Please design the right-hand side frame of a 2.5 t floor jack, 4,000 a year. x runs forward, z up from the floor; the inner face lies 72 mm from the jack's middle.

It takes, at (x, z):
- pivot boss, 34 mm spigot: (191, 131)
- M16 weld nut, 18.8 mm pilot: (20, 131)
- M16 axle end: (670, 30)
- M8 tie bolt: (45, 144)
- M12 bolts: (76, 24), (79, 61)
- 16.2 mm square bolt neck: (227, 106)
- tray barbs, 10 × 5 mm: (91, 136.5), (147, 136.5)
- 3.2 mm spring tang: (11, 68)

The rear caster's bracket is welded to the outer face, within x = 3 to 140 and z = 40 to 114. The tray rests on top at z = 153. Links move 1.5 mm from the inner face. A 60 mm wheel turns on the axle, from 78.5 mm off the middle. Ahead of x = 520 stay below z = 73.

Loads: 62 kN forward and 13.5 kN down at the pivot; 62 kN rearward on a pad welded inside at x = 43 to 65, z = 16 to 82; 10.7 kN up at the axle; 1.5 kN up at the caster's bracket, rising to 4.9 kN with the arm at full height. The floor is wet and oily.

The plate is a long beam, bent by the axle and by two opposed 62 kN forces at different heights. It also has to be weldable. I use 6 mm S355, laser cut, pressed and powder coated.

A flat sheet would be weak at its edges, so a flange runs along the curved top and a lip along the bottom. Both turn outward, because the links pass 1.5 mm from the inner face. They widen toward the nose; the top one stops at x = 635, before the wheel. The folds have a 7 mm inside radius. The lip runs out along 100 mm arcs at both ends, so no slit weakens the edge. Carried on along their curves, the lip would pass z = 9 at both ends and the top flange z = 153 at the rear. Cut off level there, the sheet would thin, at the rear to a knife edge, and laser and press can't make that. So the blank ends the lip at x = 167 and 608 and the top flange at x = 219, where the sheet is still 6 mm thick. These ends slant at 45°, and the lip has its full width under the pivot. Only the start of the bend runs out beyond them, 1 mm proud of the outer face; its edge is ground flush after pressing, before coating.

The top sweeps down from 153 mm to a 54 mm nose, which keeps it under the car. Holes have small clearances: 34.4 mm for the boss, 16.4 for the axle, 13.5 for the M12 bolts. The square hole stops its bolt from turning.

Bending stress is estimated at 240 MPa, at x = 219, where the top flange only begins and the square hole weakens the web; twist adds to it. A proof load must confirm the plate.

The part in CadQuery (millimetres):

```python
"""Right plate, drawn flat: x runs forward, y up from the floor (the brief's z), and z outward from the inner face."""

from math import acos, asin, cos, degrees, radians, sin
import cadquery as cq

SIDES = (-1, 1)  # rear, front end of the lip
PLATE_T = 6
PLATE_BEND = 7
REAR, NOSE, BOTTOM, TOP, NOSE_TOP, CORNER = -4, 692, 9, 153, 54, 20
SWEEP_CENTRE, SWEEP_R = (655, 1146), 1085  # the top edge's arc
FOLD_R = SWEEP_R + PLATE_BEND + PLATE_T  # where its flange leaves the flat, which it does between these angles behind plumb
SWEEP_FROM, SWEEP_TO = degrees(acos((SWEEP_CENTRE[1] - TOP) / FOLD_R)), degrees(asin((SWEEP_CENTRE[0] - NOSE) / FOLD_R))
SWEEP_END = 23.7  # the top flange's rear end, just before its outer face would pass TOP
FLANGE_W, FLANGE_END, RUN_OUT = (20, 31), 635, 18  # the top flange and the lip are equally wide, so that the plate bends straight
LIP_X, LIP_R = (165, 610), 100  # at each end the lip's fold runs out along an arc, so that no slit weakens the edge
LIP_CENTRES = [(x, BOTTOM + PLATE_BEND + PLATE_T - LIP_R) for x in LIP_X]
LIP_RUN = degrees(acos(1 - (PLATE_BEND + PLATE_T) / LIP_R))
PIVOT, LINK, YOKE, TIE, AXLE = (191, 131), (227, 106), (20, 131), (45, 144), (670, 30)
BLOCK_BOLTS = [(76, 24), (79, 61)]
TRAY_CATCHES = [(91, 136.5), (147, 136.5)]
BARB_W = 10
BARB_H = 5
BOSS_SEAT = 34
NECK_W = 16.2
WIRE = 3.2
COIL_R = 18.5
COIL_START = -25
FIXED_LEG = 54
TANG_R = 6.5


def polar(centre, radius, angle):
    return centre[0] + radius * cos(radians(angle)), centre[1] + radius * sin(radians(angle))


ANCHOR = polar(polar(YOKE, COIL_R, COIL_START), FIXED_LEG + TANG_R, COIL_START - 90)  # where a torsion spring's tang passes the side plate
PLATE_HOLES = [(PIVOT, BOSS_SEAT + 0.4), (YOKE, 19), (AXLE, 16.4), (TIE, 8.5), *[(p, 13.5) for p in BLOCK_BOLTS]]  # 19 centres a DIN 929 M16 nut


def sweep_point(angle, below=0):
    return polar(SWEEP_CENTRE, SWEEP_R + below, -90 - angle)


def flange_section(plane, width):
    """A flange and its bend: x of the plane runs from the flange's outer face into the plate, y outward."""
    r = PLATE_BEND + PLATE_T
    return (
        cq.Workplane(plane)
        .moveTo(r, 0)
        .threePointArc(polar((r, r), r, 225), (0, r))
        .lineTo(0, width)
        .lineTo(PLATE_T, width)
        .lineTo(PLATE_T, r)
        .threePointArc(polar((r, r), PLATE_BEND, 225), (r, PLATE_T))
        .close()
    )


def sweep_plane():
    down = cq.Vector(*sweep_point(SWEEP_FROM, 1), 0) - cq.Vector(*sweep_point(SWEEP_FROM), 0)
    return cq.Plane(origin=(*sweep_point(SWEEP_FROM), 0), xDir=down, normal=down.cross(cq.Vector(0, 0, 1)))


def lip_plane(x):
    return cq.Plane(origin=(x, BOTTOM, 0), xDir=(0, 1, 0), normal=(1, 0, 0))


def along_lip(width):
    """Sweeps a flange's section along the lip and both its run-outs."""
    axis = PLATE_BEND + PLATE_T - LIP_R
    lip = flange_section(lip_plane(LIP_X[0]), width).extrude(LIP_X[1] - LIP_X[0])
    for s, x in zip(SIDES, LIP_X):
        lip = lip.union(flange_section(lip_plane(x), width).revolve(LIP_RUN, (axis, 0), (axis, -s)))
    return lip


def beyond_end(place, angle):
    """What the blank leaves off beyond a flange's end, square to the sheet; the end slants at 45 degrees, and only the start of the bend runs on."""
    way, width = polar((0, 0), 1, angle), FLANGE_W[1]
    plane = cq.Plane(origin=(*place, PLATE_T + 1), xDir=(*way, 0), normal=(way[1], -way[0], 0))
    return cq.Workplane(plane).polyline([(0, 0), (-width, width), (2 * width, width), (2 * width, 0)]).close().extrude(20, both=True)


def plate_web():
    """The flat of a side plate, between its folds."""
    r = PLATE_BEND + PLATE_T
    rear, front = ([polar(centre, LIP_R, 90 - s * a) for a in (0, LIP_RUN / 2, LIP_RUN)] for s, centre in zip(SIDES, LIP_CENTRES))
    web = (
        cq.Workplane("XY")
        .moveTo(*sweep_point(SWEEP_TO, r))
        .lineTo(NOSE, BOTTOM)
        .lineTo(*front[2])
        .threePointArc(front[1], front[0])
        .lineTo(*rear[0])
        .threePointArc(rear[1], rear[2])
        .lineTo(REAR, BOTTOM)
        .lineTo(REAR, TOP)
        .lineTo(*sweep_point(SWEEP_FROM, r))
        .threePointArc(sweep_point((SWEEP_FROM + SWEEP_TO) / 2, r), sweep_point(SWEEP_TO, r))
        .close()
        .extrude(PLATE_T)
    )
    web = web.edges("|Z").edges("<X").fillet(CORNER)
    web = web.edges("|Z").edges(">X").edges("<Y").fillet(CORNER)
    for place, d in PLATE_HOLES:
        web = web.cut(cq.Workplane("XY").center(*place).circle(d / 2).extrude(PLATE_T))
    catches = (
        cq.Workplane("XY")
        .pushPoints(TRAY_CATCHES)
        .rect(BARB_W + 2, BARB_H + 0.7)
        .extrude(PLATE_T)
        .edges("|Z")
        .fillet(0.8)
    )
    link = (
        cq.Workplane("XY")
        .center(*LINK)
        .rect(NECK_W + 0.4, NECK_W + 0.4)
        .extrude(PLATE_T)
        .edges("|Z")
        .fillet(0.5)
    )
    anchor = (
        cq.Workplane(cq.Plane(origin=(*ANCHOR, 0), xDir=(*polar((0, 0), 1, COIL_START), 0), normal=(0, 0, 1)))
        .center((WIRE - PLATE_T) / 2, 2.5)
        .slot2D(15, PLATE_T, 90)
        .extrude(PLATE_T)
    )
    return web.cut(catches).cut(link).cut(anchor)


x0, stub = LIP_X[0] - LIP_R / 2, PLATE_T + 1
plan = (  # both widen toward the nose, and end before the wheel
    cq.Workplane("XZ", origin=(0, BOTTOM, 0))
    .polyline([(x0, -1), (NOSE + 1, -1), (NOSE + 1, stub), (FLANGE_END, stub), (FLANGE_END, FLANGE_W[1] - 0.5), (x0, FLANGE_W[0])])
    .close()
    .extrude(BOTTOM - TOP)
    .edges("|Y")
    .edges(">Z")
    .fillet(12)
)
flanges = (
    flange_section(sweep_plane(), FLANGE_W[1])
    .revolve(SWEEP_FROM - SWEEP_TO, (-SWEEP_R, 0), (-SWEEP_R, 1))
    .union(along_lip(FLANGE_W[1]))
    .intersect(plan)
)
# The flanges end while the sheet still has its full thickness: the lip 2 mm before each run-out, the top flange at its rear
for place, angle in [*[((x - 2 * s, BOTTOM), 90 - 90 * s) for s, x in zip(SIDES, LIP_X)], (sweep_point(SWEEP_END), 180 - SWEEP_END)]:
    flanges = flanges.cut(beyond_end(place, angle))
nose = (  # the top fold runs out into the nose
    cq.Workplane("XY")
    .polyline([(FLANGE_END - RUN_OUT, NOSE_TOP + RUN_OUT), (FLANGE_END + RUN_OUT, NOSE_TOP), (NOSE, NOSE_TOP), (NOSE, BOTTOM),
               (NOSE + 9, BOTTOM), (NOSE + 9, NOSE_TOP + RUN_OUT)])
    .close()
    .extrude(FLANGE_W[1])
    .edges("|Z")
    .edges(cq.selectors.NearestToPointSelector((NOSE, NOSE_TOP, FLANGE_W[1] / 2)))
    .fillet(CORNER)
)
plate = plate_web().union(flanges).cut(nose)

result = plate
```
